We need the fixed half of a clamp that holds a 7.8 kg switch box on a bus duct. It stands on the outside of the box's rear wall, a 1.5 mm sheet. Measure from that wall's outer face and from the plane in which a loose hooked jaw plate lies against the bracket.

- Wall: two 5.5 mm holes for M5 screws put in from inside the box, 15 mm inboard of the jaw's plane, 10 mm below and 3 mm above the clamp's middle.
- Duct rail: its front is 24 mm behind the wall, and the bracket bears on it.
- Jaw: 34 mm high, drawn inboard by an M6 screw 14 mm behind the wall and 4 mm below the middle. Nobody can hold a nut behind it.

The box's tilting weight pulls about 30 N off the duct at each clamp. The hand on the switch's lever, 130 N sideways at 250 mm in front of the wall, adds about 83 N at each clamp on one side. Indoor use; 2,000 a year.

The bracket has to reach 24 mm back to the rail, take three threads that nobody can hold, and stay cheap to tool. One piece of 2.5 mm DC01, laser-cut, bent and zinc-plated, does that.

A foot lies on the wall and a leg runs back in the jaw's plane. Clinch nuts, M5 in the foot and M6 in the leg, replace loose nuts. The pull of weight and hand, 30 + 83 = 113 N, bends the foot between leg and screws: 113 x 13.75 mm over the section left beside the holes gives about 70 MPa, half of the 140 MPa at which the softest DC01 yields. The jaw screw's pull bends the leg much harder, so its tightening torque has yet to be set by test.

A gusset is bent off the foot's end, square to the leg. Its edge also ends at 24 mm, so the bracket bears on the rail along two edges. The leg stops 3.5 mm short of the gusset, so the two bends never meet and the corner needs no weld.

The model, in OpenSCAD:

```openscad
// Clamp bracket. Foot on the rear wall, leg with a nut for the jaw, and a gusset whose edge bears on the duct's rail.

$fn = 96;

THICK = 2.5;
CLINCH_M5 = 6.4;
CLINCH_M6 = 8.7;
CLAMP_H = 34;
DUCT_RAIL = 24;
CLAMP_BOLT = [-14, -4];  // x, z on the bracket's leg
FOOT_SCREWS = [for (z = [-10, 3]) [15, z]];  // y, z on the bracket's foot

eps = 0.01;

// The points of an arc of radius r that rounds corner p between its neighbours a and b.
function rounded(a, p, b, r) =
    let (
        u = (a - p) / norm(a - p),
        v = (b - p) / norm(b - p),
        half = acos(u * v) / 2,
        centre = p + (u + v) / norm(u + v) * r / sin(half),
        start = p + u * r / tan(half) - centre,
        from = atan2(start.y, start.x),
        sweep = (180 - 2 * half) * sign(cross(p - a, b - p)),
        steps = ceil($fn * abs(sweep) / 360)
    )
    [for (i = [0 : steps]) centre + r * [cos(from + sweep * i / steps), sin(from + sweep * i / steps)]];

// A face from corners [x, y] or [x, y, radius].
module outline(corners) {
    n = len(corners);
    xy = [for (c = corners) [c[0], c[1]]];
    polygon([
        for (i = [0 : n - 1])
            each len(corners[i]) > 2
                ? rounded(xy[(i + n - 1) % n], xy[i], xy[(i + 1) % n], corners[i][2])
                : [xy[i]]
    ]);
}

// The section of bent sheet, its outer corner at the origin: one side a along -x, the other b along +y.
module bent(t, a, b) {
    outline([[-a, 0], [0, 0, 2 * t], [0, b], [-t, b], [-t, t, t], [-a, t]]);
}

reach = DUCT_RAIL;

top = CLAMP_H / 2;
corner = 2 * THICK;
foot_w = 26;

difference() {
    union() {
        // leg and foot
        translate([0, 0, -top])
            linear_extrude(CLAMP_H - corner - 1)
                bent(THICK, DUCT_RAIL, foot_w);

        // bend from the foot to the gusset
        translate([0, foot_w, 0])
            rotate([90, 0, 0])
                linear_extrude(foot_w - corner - 1)
                    translate([0, top])
                        mirror([0, 1])
                            bent(THICK, corner + 1 + eps, top);

        // gusset
        translate([0, 0, top - THICK])
            linear_extrude(THICK)
                outline([
                    [-corner - 1, 0],
                    [-corner - 1, foot_w],
                    [14 - reach, foot_w, 2],
                    [-reach, 10, 2],
                    [-reach, 0, 1]
                ]);
    }

    translate([CLAMP_BOLT[0], -eps, CLAMP_BOLT[1]])
        rotate([-90, 0, 0])
            cylinder(d = CLINCH_M6, h = THICK + 2 * eps);

    for (p = FOOT_SCREWS)
        translate([-THICK - eps, p[0], p[1]])
            rotate([0, 90, 0])
                cylinder(d = CLINCH_M5, h = THICK + 2 * eps);
}
```
